We need a fastener that holds a leaf spring to the handle of a small nail-care nipper and lets it turn half a turn whenever the user parks it.

Take z = 0 as the flat seat on the handle. Below it, a 1.6 mm hole runs through about 4.6 mm of hardened steel to the handle's rounded outer face, where a 90° countersink opens to 2.8 mm. Nothing may stand proud there, as the palm rests on it. Above the seat lies the leaf: 0.6 mm thick within 0.02 mm, with a 2.6 mm hole. It must never be clamped, yet much more than 0.15 mm of lift would loosen its click into place.

When the jaws shut, the leaf pries upward with up to 50 N. The tool is steamed at 134 °C and wiped with disinfectant. Quantity: 100,000 a year.

The leaf must stay free after the fastener is set, which calls for a shoulder. I use a shoulder rivet in 304 stainless, cold headed from wire: soft enough to spin over, and resistant to steam.

The shoulder is 2.5 mm across, 0.1 mm under the leaf's hole, and 0.7 mm long, which leaves 0.1 mm above the strip. Its length is held to within 0.055 mm, because that sets the leaf's lift.

The shoulder rests on the handle with a ledge of π/4 x (2.5² - 1.6²) = 2.9 mm². The tail is spun over with a force low enough not to crush it.

The 1.6 mm stem fills the hole and countersink and is polished flush with the rounded handle. A straight pull of 50 N would put 50/2.0 = 25 MPa in it. But the leaf pries at one side of the head, up to 2 mm off centre, and tips the rivet on the far edge of its shoulder, 1.25 mm out. The stem then pulls with 50 x (2 + 1.25)/1.25 = 130 N, which is 130/2.0 = 65 MPa, still well below the 200 MPa or so at which soft 304 yields.

The head is 4 mm across, so it overlaps the leaf's hole by 0.7 mm all round. It is 2.2 mm high, with its top edge rounded to 0.6 mm.

CAD program (CadQuery, mm):

```python
"""Spring rivet. Shoulder rivet, upset in the handle and polished flush with it; z = 0 is the spring seat."""

import cadquery as cq
from math import cos, radians, sin, tan

HEAD_T = 5.5
NECK = (5.2, -13.5)
THROAT = (1.7, -7.6)
HANDLE_ANGLE, SEAT_ANGLE = 31, 23  # of the inner face, before and behind the waist
KNEE = (THROAT[0], -16)
WAIST_AT = 15  # along the inner face from the knee
HANDLE_END = (16.9, -85)
HANDLE_T = 6
DRAFT = 6
GRIP = [  # sections as forged, with stock on the inner face: y, inner x, outer x, depth, corner radius
    (NECK[1], 0.2, NECK[0], HEAD_T, 1.1),
    (-17, 1.2, 6.8, HEAD_T, 1.9),
    (-22, 3.8, 9.6, 5.6, 2.2),
    (-28, 7.2, 13, 5.8, 2.5),
    (-34, 10.1, 16.3, 5.9, 2.6),
    (-40, 12.7, 19.4, HANDLE_T, 2.6),
    (-46, 15.2, 22.1, HANDLE_T, 2.6),
    (-52, 17.6, 24.1, HANDLE_T, 2.6),
    (-58, 19.2, 25.1, HANDLE_T, 2.5),
    (-64, 19.5, 25.2, HANDLE_T, 2.5),
    (-70, 18.7, 24.4, HANDLE_T, 2.5),
    (-76, 17.4, 22.8, 5.7, 2.4),
    (-81, 16.4, 20.5, 4.8, 1.8),
    (-84, 15.8, 18.5, 3.4, 1.1),
    (HANDLE_END[1], 15.7, 17.5, 2, 0.7),
]
SEAT_AT = 11
LEAF_T = 0.6
RIVET_HEAD_D, RIVET_HEAD_H, RIVET_HEAD_R = 4, 2.2, 0.6
SHOULDER_D = 2.5
SHOULDER_L = LEAF_T + 0.1
RIVET_D, RIVET_SINK = 1.6, 2.8
RIVET_L = 4.7  # through the handle


def step(start, length, angle):
    """The point at a length and an angle from another."""
    return start[0] + length * cos(radians(angle)), start[1] + length * sin(radians(angle))


def left(point):
    return -point[0], point[1]


WAIST = step(KNEE, WAIST_AT, HANDLE_ANGLE - 90)
SEAT = cq.Plane(
    origin=(*left(step(WAIST, SEAT_AT, SEAT_ANGLE - 90)), 0),
    xDir=(*step((0, 0), 1, -90 - SEAT_ANGLE), 0),
    normal=(*step((0, 0), 1, -SEAT_ANGLE), 0),
)


def grip_section(y, inner, outer, depth, radius):
    """A forged section, drafted both ways from the parting."""
    lean = depth / 2 * tan(radians(DRAFT))
    section = cq.Wire.makePolygon(
        [
            (inner, y, 0),
            (inner + lean, y, -depth / 2),
            (outer - lean, y, -depth / 2),
            (outer, y, 0),
            (outer - lean, y, depth / 2),
            (inner + lean, y, depth / 2),
        ],
        close=True,
    )
    corners = [v for v in section.Vertices() if abs(v.Z) > depth / 4]
    return section.fillet2D(radius, corners)


def forged_handle():
    """The right handle, before the inner face is cut."""
    return cq.Solid.makeLoft([grip_section(*row) for row in GRIP])


handle = forged_handle().mirror("YZ").moved(cq.Location(SEAT).inverse)

sink_h = (RIVET_SINK - RIVET_D) / 2
shank = (
    cq.Workplane("XZ")
    .polyline([
        (0, -RIVET_L),
        (RIVET_SINK / 2, -RIVET_L),
        (RIVET_D / 2, -RIVET_L + sink_h),
        (RIVET_D / 2, 0),
        (0, 0),
    ])
    .close()
    .revolve(360, (0, 0, 0), (0, 1, 0))
    .intersect(cq.Workplane(obj=handle))
)

result = (
    cq.Workplane("XY")
    .circle(SHOULDER_D / 2)
    .extrude(SHOULDER_L)
    .faces(">Z")
    .workplane()
    .circle(RIVET_HEAD_D / 2)
    .extrude(RIVET_HEAD_H)
    .faces(">Z")
    .edges()
    .fillet(RIVET_HEAD_R)
    .union(shank)
)
```
